Where a servo's flat lead leaves its metal case, the lead needs a grip and protection from bending.

- Lead: three cores side by side, each 1.4 mm, so 4.2 x 1.4.
- Opening: 3.0 x 5.5 through a wall 1.7 to 1.9 thick. The case is split across it, 2.1 mm from the opening's centre along the 5.5 side, so the piece is laid in and the case closes on it.
- Inside, a circuit board passes 2.1 mm from the lead's mid-plane.
- Outside, there are 10 mm to the pocket's wall.
- Fitters pull with up to 5 N, and none of it may reach the solder joints.
- Dust, dew and some gear grease. 6,000 servos a year, one lead each.

The opening can do the clamping, so the piece is a soft plug with a neck larger than the opening: 3.3 x 5.8 in 3.0 x 5.5. With the lead inside, the rubber above and below it is squeezed from 1.0 to 0.8, a fifth. The lead's slot is moulded 1.3 high, 0.1 tight, round a blade in the mould. Whether friction holds 5 N needs a pull test.

The neck is 2 long for the wall. Behind it a flange 0.9 thick stops the plug being drawn out. The flange is 3.8 high, which catches 0.4 above and below the opening and stays 0.2 off the board.

Outside, 4.4 mm of body tapers from 3.8 x 5.8 to 3.2 x 5.5, so the lead does not bend sharply at the metal edge. NBR withstands the grease.

CAD program (CadQuery, mm):

```python
"""Grommet. Its z runs outward along the lead, from the case's side."""

import cadquery as cq

WIRE_D = 1.4
GROMMET_W, GROMMET_T, GROMMET_L, GROMMET_TIP_W, GROMMET_TIP_T, GROMMET_R = 5.8, 3.8, 4.4, 5.5, 3.2, 0.6
NECK_T, NECK_L, FLANGE_L, WIRE_GRIP = 3.3, 2, 0.9, 0.1

base = cq.Sketch().rect(GROMMET_T, GROMMET_W).vertices().fillet(GROMMET_R)
tip = cq.Sketch().rect(GROMMET_TIP_T, GROMMET_TIP_W).vertices().fillet(GROMMET_R)

neck = cq.Workplane("XY", origin=(0, 0, -NECK_L)).box(
    NECK_T, GROMMET_W, NECK_L, centered=(True, True, False)
)
flange = cq.Workplane("XY", origin=(0, 0, -NECK_L - FLANGE_L)).box(
    GROMMET_T, GROMMET_W, FLANGE_L, centered=(True, True, False)
)
wires = (
    cq.Workplane("XY")
    .slot2D(3 * WIRE_D - WIRE_GRIP, WIRE_D - WIRE_GRIP, 90)
    .extrude(GROMMET_L, both=True)
)

grommet = (
    cq.Workplane("XY")
    .placeSketch(base, tip.moved(cq.Location(cq.Vector(0, 0, GROMMET_L))))
    .loft()
    .faces(">Z")
    .edges()
    .fillet(GROMMET_R / 2)
    .union(neck)
    .union(flange)
    .cut(wires)
)

result = grommet
```
